Design the face side of a ball-shaped robot's body, 20,000 a year. Datum: body centre, X across, Y rearward, Z up.

- Rear shell: meets at Y = 0, 156 mm wide, Z −64.5 to 67; 2.9 mm screws at X ±61, Z 28, in wells that reach forward to Y −4. Two of its ribs, at Z ±13, shut each hub channel.
- Window: about 90 × 52 mm, 1.5 mm thick, outer radius 125 mm, foremost at Y −66.4, Z −14. Its mask screws on at (±49.5, 16) and (±18, −25) in X and Z.
- Two 20.5 mm buttons at X ±45, Z −23.4 slide 1.1 mm along Y and must not turn. Their boards lie at Y −37.6, on 2.2 mm screws at (±54.75, −10.46) and (±35.25, −36.34) in X and Z.
- Hub blocks: flange 2.5 × 19.4 × 30 mm from X ±63.5, shank 19.4 mm, axis at Y −10, Z 0. Each brings 3.6 N m, and is pushed inward while its screw is driven.
- Leg beam: front face at Y 5.2, screws at X ±42.5, Z −43. It leaves the body on each side through a notch of the rear shell, below about Z −16, which this shell closes ahead of it.
- Openings: 96 mm dome above, 92 × 50 mm belly below, chin 61 mm wide at Z −41 to −54. The dome's bezel is centred at Z 52.6 and leans 3.5° forward. In front it has a forked tongue, 18 mm wide and 1.8 mm thick at about Z 40.5, which this shell holds.
- Depth: 80 mm at most.

Face, buttons, hub blocks and leg beam all hang on this shell, and go in from the open back. I mould it in ABS with 2.2 mm walls and draw it along Y, so that every boss points rearward. The panel lines round the hubs, 0.45 mm deep, run across that draw, so a slide on each side, pulled along X, must form them.

The window drops onto a spherical seat from inside, and the shell overlaps its edge by about 2 mm, so that it can't be pulled out forwards.

Each button runs in a sleeve with a keyway on its inboard side, which stops it turning.

The hub blocks slide into channels that are open at the parting. Two lips reach 3 mm behind each flange and back it while the hub screw is driven. The shank rests in a U-shaped notch of the side wall.

As drawn, the channels are too weak for the 3.6 N m. Half of it, 1.8 N m, bends the 1.35 mm walls above and below the notch, whose section modulus is about 15 mm³: 120 MPa, where ABS yields near 40. Before the shell is made, each channel's outer wall must run on up and down to the skin, 1.35 mm thick and over the channel's whole length. That makes it about 20 mm high on each side of the notch, and brings the stress down to about 20 MPa.

Two long bosses with webs reach back to the leg beam. Their thread starts 15.5 mm down. Above Z 15.3, a lip 1 mm thick and 2 mm long lines up the rear shell.

CAD program (build123d, mm):

```python
"""Front shell."""

import math
from functools import cache
from build123d import *

hub_z, body_y = 98, 10
half_width, crown, keel, wall = 78, 67, 64.5, 2.2
FRONT = (-1, 70, (2.4, 2.05, 2.45), 0.993)  # way, depth, fullness at side, crown and keel, share of the depth at which it ends flat
REAR = (1, 68, (2.7, 2.7, 2.7), 0.975)
skin_draft, lap = 0.035, 2
hub_y = -body_y
face_seam = [(0, 44), (24, 44), (36, 41.5), (45.5, 34.5), (52, 24.5), (56.5, 13), (59.3, 0), (60.3, -14), (58.3, -27), (52.5, -37.5), (44, -44.5), (33, -48.5), (0, -52)]
side_seam = (-6, -3, 31.5, 36)  # middle Y and Z, half length, half height
side_branch = [(-28.8, -7.9), (-33.1, -12.6), (-36.2, -14.7)]  # Y and Z of a short line that joins that seam from the hub's side
shell_screws = [(-61, 28), (61, 28)]
shell_boss_y, gate_pad_z = -4, 13
window_corners = [(35.5, 31.5, 10), (41.3, 17, 30), (43.3, -1.5, 7), (27, -16.6, 8)]  # X, Z and radius, right half
lens_r, lens_y, lens_z, lens_t, lens_lap = 125, -66.4, -14, 1.5, 2.6
mask_rim_y = -42
mask_ears = [(s * x, z) for s in (-1, 1) for x, z in ((49.5, 16), (18, -25))]
button_at, button_d, button_face = (45, -23.4), 20.5, (0.37, -0.9, -0.22)
button_rim, button_key = (2.4, 0.8), (2, 3.5)  # width and height of the rim round it
button_sleeve_y = -45
button_board_y = -37.6
button_board_turn = 53
button_screw = 16.2
chin_corners = [(21.5, -41, 4), (30.5, -50.6, 2), (25, -53.6, 2)]
chin_bevel, chin_sunk = 2.2, 0.65
bezel_r = 48
bezel_z = 52.6
bezel_tilt = 3.5
bezel_skirt = 10
trunnion_d = 19.6
trunnion_x = 63.5
trunnion_flange = (2.5, 19.4, 30)
trunnion_lip, trunnion_play = 3, 0.35  # two lips of its channel reach so far behind the flange, and back it while the hub screw is driven
wheel_r = 20
neck_z = 27.7
leg_front = 5.2
floor_z = wheel_r + neck_z
leg_top_z = 81.5
deck_z = floor_z + 2
front_mounts = [(-42.5, 55), (42.5, 55)]
belly = (92, 50)
SMALL, LARGE = (2.2, 1.75, 2.5, 4.6, 4.2, 1.83), (2.9, 2.3, 3.2, 5.6, 5.5, 2.41)
X, Y, Z = Vector(1, 0, 0), Vector(0, 1, 0), Vector(0, 0, 1)


def polar(r, degrees):
    return r * math.cos(math.radians(degrees)), r * math.sin(math.radians(degrees))


def slope(degrees):
    return math.tan(math.radians(degrees))


def block(xs, ys, zs):
    return Solid.make_box(*(abs(b - a) for a, b in (xs, ys, zs)), Plane((min(xs), min(ys), min(zs))))


def post(d, start, end, draft=0.7):
    """A boss or a core pin, d across at start, that widens toward end."""
    way = Vector(end) - Vector(start)
    plane = Plane(start, z_dir=way)
    return Solid.make_cone(d / 2, d / 2 + way.length * slope(draft), way.length, plane) if draft else Solid.make_cylinder(d / 2, way.length, plane)


def rib(xs, zs, y0, y1, draft=0.7):
    """A rib or a pocket along Y, xs by zs at y0, that widens toward y1."""
    def end(y, grow):
        (a, b), (c, d) = sorted(xs), sorted(zs)
        return Wire.make_polygon([(a - grow, y, c - grow), (b + grow, y, c - grow), (b + grow, y, d + grow), (a - grow, y, d + grow)])
    return Solid.make_loft([end(y0, 0), end(y1, abs(y1 - y0) * slope(draft))], ruled=True)


def around(middle, size):
    return middle - size / 2, middle + size / 2


def ball(r, centre):
    """A sphere with its poles and seam out of the way of what faces -Y."""
    return Solid.make_sphere(r, Plane(centre, x_dir=Y, z_dir=X), -90, 90)


def rounded(corners, grow=0, y=0):
    """A closed outline in X and Z through corners (X, Z, radius), with those corners rounded, grown all round."""
    points, n, edges, arcs = [Vector(x, y, z) for x, z, _ in corners], len(corners), [], []
    hand = math.copysign(1, sum(points[i - 1].cross(points[i]).Y for i in range(n)))
    for i, (here, (_, _, r)) in enumerate(zip(points, corners)):
        a, b = (points[i - 1] - here).normalized(), (points[(i + 1) % n] - here).normalized()
        half, inward = math.radians(a.get_angle(b)) / 2, (a + b).normalized()
        centre, size = here + inward * (r / math.sin(half)), r + grow * hand * math.copysign(1, b.cross(a).Y)
        ways = [(a * math.cos(half) - inward).normalized(), -inward, (b * math.cos(half) - inward).normalized()]
        arcs.append([centre + w * size for w in ways])
    for arc, following in zip(arcs, arcs[1:] + arcs[:1]):
        edges += [Edge.make_three_point_arc(*arc)] if arc[0] != arc[2] else []
        edges.append(Edge.make_line(arc[2], following[0]))
    return Wire(edges)


def both_sides(corners):
    return corners + [(-x, *rest) for x, *rest in corners[::-1] if x]


def plug(corners, grow, y0, y1, draft=1):
    """A rounded outline drawn along Y, grown by grow at y0, that widens toward y1."""
    return Solid.make_loft([rounded(corners, grow, y0), rounded(corners, grow + abs(y1 - y0) * slope(draft), y1)], ruled=True)


def girth(side, t, inset=0):
    """Half width, top and bottom of the body at the share t of a shell's depth."""
    return [(size - inset) * (1 - skin_draft * t - (1 - skin_draft) * max(t, 0) ** n) ** (1 / n) for size, n in zip((half_width, crown, keel), side[2])]


def oval(y, half, top, bottom, x=0):
    """An ellipse across Y that starts at its lowest point."""
    high, plane = (top + bottom) / 2, Plane((x, y, (top - bottom) / 2), x_dir=-Z, z_dir=Y)
    points = [plane.from_local_coords((high * math.cos(a), half * math.sin(a))) for a in (k * math.pi / 12 for k in range(24))]
    return Wire([Edge.make_spline(points, periodic=True, parameters=list(range(25)))])


@cache
def skin(side, inset=0):
    """One end of the body as a solid, inset all round; it runs on a little past the parting."""
    way, depth, _, last = side
    shares = [-0.07] + [last * math.sin(k * 0.12) / math.sin(12 * 0.12) for k in range(13)]
    return Solid.make_loft([oval(way * t * (depth - inset), *girth(side, t, inset)) for t in shares])


def skin_y(side, x, z, inset=0):
    """Where the skin lies over a point of the front view."""
    lo, hi = 0, side[3]
    for _ in range(30):
        half, top, bottom = girth(side, t := (lo + hi) / 2, inset)
        lo, hi = (t, hi) if math.hypot(x / half, (2 * z - top + bottom) / (top + bottom)) < 1 else (lo, t)
    return side[0] * lo * (side[1] - inset)


lens_centre = Vector(0, lens_y + lens_r, lens_z)
window, chin = both_sides(window_corners), both_sides(chin_corners)


def lens_ball(under=0):
    return ball(lens_r - under, lens_centre)


def lens_depth(x, z, under=0):
    return lens_centre.Y - math.sqrt((lens_r - under) ** 2 - x * x - (z - lens_z) ** 2)


def funnel(base, rows):
    """A bevel along the outline base: rows of (grow, a function that gives Y over each point of the outline)."""
    spots = [(base.position_at(k / 64), base.tangent_at(k / 64).cross(Y)) for k in range(64)]
    out = math.copysign(1, sum((p - base.center()).dot(n) for p, n in spots))
    loops = [[p + n * grow * out for p, n in spots] for grow, _ in rows]
    return Solid.make_loft([Wire([Edge.make_spline([(p.X, depth(p.X, p.Z), p.Z) for p in loop], periodic=True, parameters=list(range(65)))]) for loop, (_, depth) in zip(loops, rows)], ruled=True)


@cache
def window_opening(grow=0):
    return funnel(rounded(window), [(grow, lambda x, z: -46), (grow, lambda x, z: lens_depth(x, z, -0.7)), (grow + 4.4, lambda x, z: skin_y(FRONT, x, z) - 1.3), (grow + 5, lambda x, z: -80)])


def chin_opening():
    bevel = funnel(rounded(chin), [(0, lambda x, z: -30), (0, lambda x, z: skin_y(FRONT, x, z, chin_sunk)), (chin_bevel, lambda x, z: skin_y(FRONT, x, z) - 0.35), (chin_bevel + 0.5, lambda x, z: -80)])
    return [bevel.split(Plane.XY.offset(chin_corners[1][1] + 0.6)), plug(chin, 0.15, -29, -70)]  # the edge is bevelled only above Z -50


def button_oval(side, grow=0, y=0):
    """The outline of a cheek button, which is round on its slanted face."""
    lean = Vector(side * button_face[0], 0, button_face[2]).normalized()
    plane = Plane((side * button_at[0], y, button_at[1]), x_dir=lean.cross(Y), z_dir=Y)
    return Wire([Edge.make_ellipse(button_d / 2 + grow, button_d / 2 * -button_face[1] + grow, plane)])


def button_plug(side, grow, y0, y1, draft=0.7):
    return Solid.make_loft([button_oval(side, grow, y0), button_oval(side, grow + abs(y1 - y0) * slope(draft), y1)], ruled=True)


def button_surround(side):
    wide, high = button_rim
    top = lambda x, z: skin_y(FRONT, x, z) - high
    return funnel(button_oval(side), [(wide + 0.4, lambda x, z: -35), (wide + 0.4, lambda x, z: skin_y(FRONT, x, z) + 0.4), (wide / 2, top), (0, top), (0, lambda x, z: -70)])


def button_keyway(side, play=0.1, reach=2.4):
    """On the inboard side of the sleeve; the key in it lets the button twist 2 degrees at most."""
    x, (wide, long) = button_at[0] - button_d / 2, button_key
    return rib((side * (x - reach), side * (x + 2)), around(button_at[1], wide + 2 * play), button_sleeve_y - long - 2 * play, button_sleeve_y + 1)


def button_screws(side):
    dx, dz = polar(button_screw, button_board_turn)
    return [(side * (button_at[0] + k * dx), button_at[1] + k * dz) for k in (-1, 1)]


bezel_place = Pos(0, 0, bezel_z) * Rot(bezel_tilt, 0, 0)


def dome_opening():
    return post(2 * bezel_r + 0.5, (0, 0, -bezel_skirt - 1), (0, 0, 60), 0).moved(bezel_place)


def belly_opening():
    with BuildPart() as opening:
        with BuildSketch(Plane.XY.offset(deck_z - hub_z + 1.5)):
            SlotOverall(belly[0] + 0.5, belly[1] + 0.5)
        extrude(amount=-60)
    return opening.part


def leg_fillers():
    """Two tongues of the front shell that close the notches ahead of the legs."""
    def band(start, end):
        return Solid.make_loft([oval(y, *girth(FRONT, 0, inset)) for y, inset in (start, end)], ruled=True)
    end, top = leg_front - 0.25, leg_top_z - hub_z + 0.5
    rim = band((-1, 0.05), (end, 0.25)) - band((-2, wall - 0.05), (end + 1, wall - 0.15))
    return [rim & rib((s * (belly[0] / 2 + 0.6), s * 85), (-70, top), end + 1, -2) for s in (-1, 1)]


def trunnion_notches():
    r = trunnion_d / 2 + 0.15
    slot = [(hub_y - r, -r, r - 0.05), (8, -r - 0.3, 1), (8, r + 0.3, 1), (hub_y - r, r, r - 0.05)]
    return [plug(slot, 0, -s * 65, -s * 85, 0).rotate(Axis.Z, 90) for s in (-1, 1)]


def bezel_ribs(way):
    """Three ribs at the dome opening: two are notched for the bezel's tongue, and the middle one enters its fork."""
    tongue_z = bezel_z + way * bezel_r * slope(bezel_tilt) - bezel_skirt + 0.9
    start = way * (bezel_r + 0.4) + bezel_skirt * slope(bezel_tilt)
    notch = rib((-12, 12), around(tongue_z + way * 0.1, 2.2), start + way * 3.6, start - way, 2)
    ribs = [rib(around(x, 1.3), (tongue_z - 5, tongue_z + 12), start, way * 72) for x in (-7, 0, 7)]
    return [ribs[0] - notch, ribs[1], ribs[2] - notch]


def skin_x(y, z):
    """Where the skin lies over a point of the side view."""
    side = FRONT if y < 0 else REAR
    half, top, bottom = girth(side, abs(y) / side[1])
    return half * math.sqrt(1 - ((2 * z - top + bottom) / (top + bottom)) ** 2)


def seam_grooves(side):
    """The oval panel line round each hub, and its branch. Its outer wall leans, to stand square to the skin."""
    y, z, long, high = side_seam
    turns = [polar(1, 10 * k) for k in range(36)]
    line = [skin_x(y + long * u, z + high * v) for u, v in turns]

    def loop(grow, xs):
        return Wire([Edge.make_spline([(x, y + (long + grow) * u, z + (high + grow) * v) for x, (u, v) in zip(xs, turns)], periodic=True, parameters=list(range(37)))])
    with BuildPart() as grooves:
        add(Solid.make_loft([loop(0, [50] * 36), loop(0, [x - 0.9 for x in line]), loop(1.2, [x + 0.3 for x in line]), loop(1.2, [half_width + 5] * 36)], ruled=True))
        with BuildSketch(Plane.YZ), Locations((y, z)):
            Ellipse(long - 0.3, high - 0.3)
        extrude(amount=half_width + 6, mode=Mode.SUBTRACT)
        if side == FRONT:
            with BuildSketch(Plane.YZ.offset(55)):
                with BuildLine():
                    ThreePointArc(*side_branch)
                trace(line_width=0.6)
            extrude(amount=half_width - 55)
        mirror(about=Plane.YZ)
        add(skin(side, 0.45), mode=Mode.SUBTRACT)
    return grooves.part


def lap_step(inset, y0, y1):
    half, top, bottom = girth(FRONT, 0, inset)
    return Solid.extrude(Face(oval(y0, half, top, bottom)), Y * (y1 - y0))


def mount_boss(x, z, y):
    """A long boss of the front shell that the legs' beam is screwed to, as far forward as y."""
    return post(LARGE[3] + 0.8, (x, leg_front + 0.05, z - hub_z), (x, y, z - hub_z), 0.55)


def pilot(size, mouth, way, depth):
    """A cored hole for a screw to cut its thread in."""
    return post(size[1], Vector(mouth) - way * 0.01, Vector(mouth) + way * min(depth, 11 * size[1]), -0.6)


with BuildPart() as window_lip:
    add(plug(window, lens_lap + 1.5, -44, -75))
    add(lens_ball(lens_t + 0.8), mode=Mode.SUBTRACT)
with BuildPart() as lens_seat:
    add(plug(window, lens_lap + 0.5, -44, -75, -1))
    add(lens_ball(), mode=Mode.INTERSECT)
thick, _, high = trunnion_flange
with BuildPart() as room:
    add(skin(FRONT, wall))
    add(window_lip.part, mode=Mode.SUBTRACT)
    add(bezel_ribs(-1), mode=Mode.SUBTRACT)
    add([post(LARGE[3], (x, shell_boss_y, z), (x, -50, z)) for x, z in shell_screws], mode=Mode.SUBTRACT)
    add([post(SMALL[3], (x, mask_rim_y - 1.6, z), (x, -72, z)) for x, z in mask_ears], mode=Mode.SUBTRACT)
    for x, z in front_mounts:
        web = rib((0, 14), around(0, 1.2), -0.2, -45, 0.5).rotate(Axis.Y, 90 - math.copysign(58, x))
        add([mount_boss(x, z, -45), web.moved(Pos(x, 0, z - hub_z))], mode=Mode.SUBTRACT)
    for s in (-1, 1):
        add([post(SMALL[3], (x, button_board_y, z), (x, -70, z)) for x, z in button_screws(s)], mode=Mode.SUBTRACT)
        add(button_plug(s, 1.6, button_sleeve_y, -70), mode=Mode.SUBTRACT)
        channel = rib((s * (trunnion_x - trunnion_play - 1.35), s * (trunnion_x + thick + 1.6)), around(0, high + 3.2), -0.2, -56)
        groove = rib((s * (trunnion_x - trunnion_play), s * (trunnion_x + thick + 0.25)), around(0, high + 0.5), 0, -57, -0.6)
        between_lips = rib((s * 55, s * (trunnion_x + thick / 2)), around(0, high - 2 * trunnion_lip), 0, -57, -0.6)
        add(channel - groove - between_lips, mode=Mode.SUBTRACT)
with BuildPart() as face_groove:
    with BuildSketch(Plane.XZ.offset(20)):
        for grow, mode in ((1.005, Mode.ADD), (0.995, Mode.SUBTRACT)):
            add(Face(Wire([Edge.make_spline([(x * grow, z * grow) for x, z in both_sides(face_seam)], periodic=True)])), mode=mode)
    extrude(amount=55)
    add(skin(FRONT, 0.45), mode=Mode.SUBTRACT)
with BuildPart() as shell:
    add(skin(FRONT))
    add([button_surround(s) for s in (-1, 1)])
    add([block((-90, 90), (0, 10), (-90, 90)) - lap_step(wall - 1, -1, lap), block((-90, 90), (0, 10), (-90, 15.3))], mode=Mode.SUBTRACT)
    add(rib((half_width - 3, half_width - 0.2), around(gate_pad_z, 4), -3, 0))  # the gate's pad; a separate collar round the hub block's shank later hides it
    add(face_groove.part, mode=Mode.SUBTRACT)
    add(seam_grooves(FRONT), mode=Mode.SUBTRACT)
    add(room.part, mode=Mode.SUBTRACT)
    add(window_opening(), mode=Mode.SUBTRACT)
    add(lens_seat.part, mode=Mode.SUBTRACT)
    add([dome_opening(), belly_opening(), *chin_opening(), *trunnion_notches()], mode=Mode.SUBTRACT)
    add(leg_fillers() + [mount_boss(x, z, -1) for x, z in front_mounts])
    add([cut for s in (-1, 1) for cut in (button_plug(s, 0.2, button_sleeve_y + 2.5, -72), button_keyway(s))], mode=Mode.SUBTRACT)
    for x, z in front_mounts:
        mouth = Vector(x, leg_front + 0.1, z - hub_z)
        add([post(LARGE[2] + 0.7, mouth, mouth - Y * 15.5, -0.6), pilot(LARGE, mouth - Y * 15.5, -Y, 25)], mode=Mode.SUBTRACT)
    holes = [(LARGE, shell_boss_y, at) for at in shell_screws] + [(SMALL, mask_rim_y - 1.6, at) for at in mask_ears] + [(SMALL, button_board_y, at) for s in (-1, 1) for at in button_screws(s)]
    add([pilot(size, (x, y, z), -Y, y - skin_y(FRONT, x, z, wall + 1)) for size, y, (x, z) in holes], mode=Mode.SUBTRACT)

result = shell.part
```
